- Passes 630 A from a fixed copper link to a sliding 20 mm rod, in SF6 at 24 kV. It also closes the top of an insulating tube.
- Datum: the tube's upper rim, on the rod's axis. The tube has a 44 mm bore and is bonded on.
- The link's face is vertical, 39 mm in front of the axis. It has two M6 threads, 36 mm apart, at +16 mm.
- A contact ring needs a groove 32 mm across and 6.5 mm wide. A plastic guide ring needs one 23 mm across and 10 mm wide. Both sit round the rod.
- At the end of the stroke a rubber damper, 36 mm across, lands at +32 mm.
- In a load switch, a piston on the rod rises in the tube to 12 mm below the rim, and 2 mm further as the damper at that end gives.
- Neighbouring phases stand 107 mm apart and need 45 mm of gas between live parts.
- 20 kA for one second; at 50 kA peak, 0.55 kN sideways on the axis.
- 9,000 a year.

The head is a compact block with good conductivity and rounded outer corners. At 9,000 a year a small forging die pays. It gives the rounded rear corners and 3 mm top edges free of cost, where milling from bar would have to cut them. Aluminium 6061 is light and conducts well, and silver plating keeps its contact faces from oxidising.

The 43.8 mm spigot, the bore and the grooves of both rings are cut in one set-up, so the tube lies true to the guide ring, and thus to the rod. The spigot is 9 mm long and leaves 0.1 mm all round for adhesive. The piston comes up to 12 − 2 = 10 mm below the rim: it would just touch a 10 mm spigot, and clears this one by 1 mm. In a breaker, a second guide of the rod is shut in below the spigot with 0.3 mm of play. Its designer is asked to make it 1 mm longer, 34.7 mm, to keep that play.

The bore is 21 mm. The rod thus clears the metal by 0.5 mm and touches only contact ring and guide ring.

Two long M6 screws pull the machined front face onto the link. The short-circuit force turns the head with 0.55 kN × 39 mm = 21 N m, or 0.6 kN on each screw. The width of 52 mm leaves 55 mm of gas to the next phase. The flat top at +32 mm takes the damper.

At 24 kV sharp edges crowd the field, so those that the cutters leave on the outside are rounded to 1 mm before plating: the lower edge, the rim of the front face and the rims of the two screw seats. The forging's foot stands 6 mm proud of the front face. The cut thus goes past the forged rounding of the front corners and leaves straight edges, which a rounding cutter can follow.

Each screw seat is 15 mm wide and reaches 25.5 mm from the middle, where the rounded rear corner stands at only 24.4 mm. A round seat would break out there in thin tips, so the seats are open to the side. With its edge rounded, a seat's floor is flat out to 23.6 mm. Screw head and washer stand a little out of the rounded corner, where sharp edges would crowd the field too. The screws thus need domed heads, and washers with a rounded rim. A domed M6 head is 10.5 mm across and needs 23.3 mm. The 14 mm washer reaches 25 mm: its rim overhangs the flat by 1.4 mm, which costs 7% of its bearing area.

The model, in FreeCAD:

```python
"""Pole head. Sliding contact of the rod, which runs in its guide ring, clear of the bore. It closes the top of the tube. z = 0 is the tube's upper rim; the link lies toward -y."""

import math
import FreeCAD as App
import Part
from FreeCAD import Vector

SIDES = (-1, 1)
CLEAR = {3: 3.4, 4: 4.5, 6: 6.6, 8: 9, 10: 11, 12: 13.5}
TANK_FRONT = 346
TANK_BACK = 610
POLE_Y = (TANK_FRONT + TANK_BACK) / 2
STEM_IN = 85
ROD_D = 20
BAND_D = 32
BAND_L = 6.5
BAND_AT = 1
GUIDE_RING, GUIDE_GROOVE_L, GUIDE_RING_AT = (ROD_D + 0.06, 23, 9.7), 10, 20  # bore, outside, length
TUBE_BORE = 44
HEAD_H = 32
HEAD_HALF = 26
HEAD_SPIGOT = 9  # the piston comes up to 10 below the rim
HEAD_BORE = 21
HEAD_SCREWS = 18
HEAD_SEAT = 11.5
LINK_T = 8
HEAD_EDGE = 1  # rounding of the machined outer edges


def outline(inset, z):
    """The rounded plan of the head at height z, drawn in by inset."""
    face = HEAD_FACE - 6  # the front cut goes past the corners' rounding and meets straight sides
    corners = [(-1, -1, face, 5, 180), (1, -1, face, 5, 270), (1, 1, HEAD_HALF, 20, 0), (-1, 1, HEAD_HALF, 20, 90)]
    runs = []
    for sx, sy, y, radius, angle in corners:
        centre = Vector(sx * (HEAD_HALF - radius), y - sy * radius, z)
        r = radius - inset
        turns = [math.radians(angle + a) for a in (0, 45, 90)]
        runs.append([centre + Vector(r * math.cos(a), r * math.sin(a), 0) for a in turns])
    edges = []
    for run, after in zip(runs, runs[1:] + runs[:1]):
        edges.append(Part.Arc(*run).toShape())
        edges.append(Part.LineSegment(run[-1], after[0]).toShape())
    return Part.Wire(edges)


def drill(d, axis, spots, start, end):
    """Holes along "x", "y" or "z" from start to end; spots give the two other coordinates."""
    k = "xyz".index(axis)
    along = Vector(*[int(i == k) for i in range(3)])
    return [Part.makeCylinder(d / 2, end - start, Vector(*spot[:k], start, *spot[k:]), along) for spot in spots]


def pair(span, up=0):
    return [(side * span / 2, up) for side in SIDES]


CENTRE = [(0, 0)]
CONICAL_WASHERS = {6: (14, 1.5), 8: (18, 2), 10: (23, 2.5), 12: (29, 3)}  # across, thick
HEAD_FACE = TANK_FRONT + STEM_IN + LINK_T - POLE_Y


def pole_head_body():
    """As forged, with draft and rounded edges."""
    draft = HEAD_H * math.tan(math.radians(3))
    body = Part.makeLoft([outline(0, 0), outline(draft, HEAD_H)], True, True)
    return body.makeFillet(3, [e for e in body.Edges if e.CenterOfMass.z > HEAD_H - 0.01])


def screw_seat(x, z):
    """What is milled away for a screw's washer. It is open to the side, where a round seat would leave thin tips."""
    r, out = (CONICAL_WASHERS[6][0] + 1) / 2, Vector(math.copysign(HEAD_HALF, x), 0, 0)
    top, foot = Vector(x, HEAD_SEAT, z + r), Vector(x, HEAD_SEAT, z - r)
    inner = Part.Arc(top, Vector(x - math.copysign(r, x), HEAD_SEAT, z), foot).toShape()
    plan = Part.Wire([inner, *Part.makePolygon([foot, foot + out, top + out, top]).Edges])
    seat = Part.Face(plan).extrude(Vector(0, HEAD_HALF, 0))
    return seat.makeFillet(0.3, [e for e in seat.Edges if e.CenterOfMass.y < HEAD_SEAT + 0.01 and abs(e.CenterOfMass.x) < 1.5 * HEAD_HALF])


screws, body = pair(2 * HEAD_SCREWS, HEAD_H / 2), pole_head_body()
part = body.cut(Part.makeBox(4 * HEAD_HALF, 10, 2 * HEAD_H, Vector(-2 * HEAD_HALF, HEAD_FACE - 10, -HEAD_H / 2)))
for screw in screws:
    part = part.cut(screw_seat(*screw))

# Sharp edges would crowd the field: the seats' rims, the front face's rim and the lower edge are rounded
rims = [e for face in part.Faces for wire in face.Wires if not wire.isSame(face.OuterWire) for e in wire.Edges]
part = part.makeFillet(HEAD_EDGE, rims + [e for e in part.Edges if e.CenterOfMass.y < HEAD_FACE + 0.01 or e.CenterOfMass.z < 0.01])

spigot = Part.makeCylinder((TUBE_BORE - 0.2) / 2, HEAD_SPIGOT + 1, Vector(0, 0, -HEAD_SPIGOT))
spigot = spigot.makeChamfer(0.5, [e for e in spigot.Edges if e.CenterOfMass.z < -HEAD_SPIGOT + 0.01])
part = part.fuse(spigot).removeSplitter()

holes = drill(HEAD_BORE, "z", CENTRE, -HEAD_SPIGOT, HEAD_H)
holes += drill(BAND_D, "z", CENTRE, BAND_AT, BAND_AT + BAND_L)
holes += drill(GUIDE_RING[1], "z", CENTRE, GUIDE_RING_AT, GUIDE_RING_AT + GUIDE_GROOVE_L)
holes += drill(CLEAR[6], "y", screws, HEAD_FACE, HEAD_HALF)
for hole in holes:
    part = part.cut(hole)

result = part.removeSplitter()
Part.show(result)
```
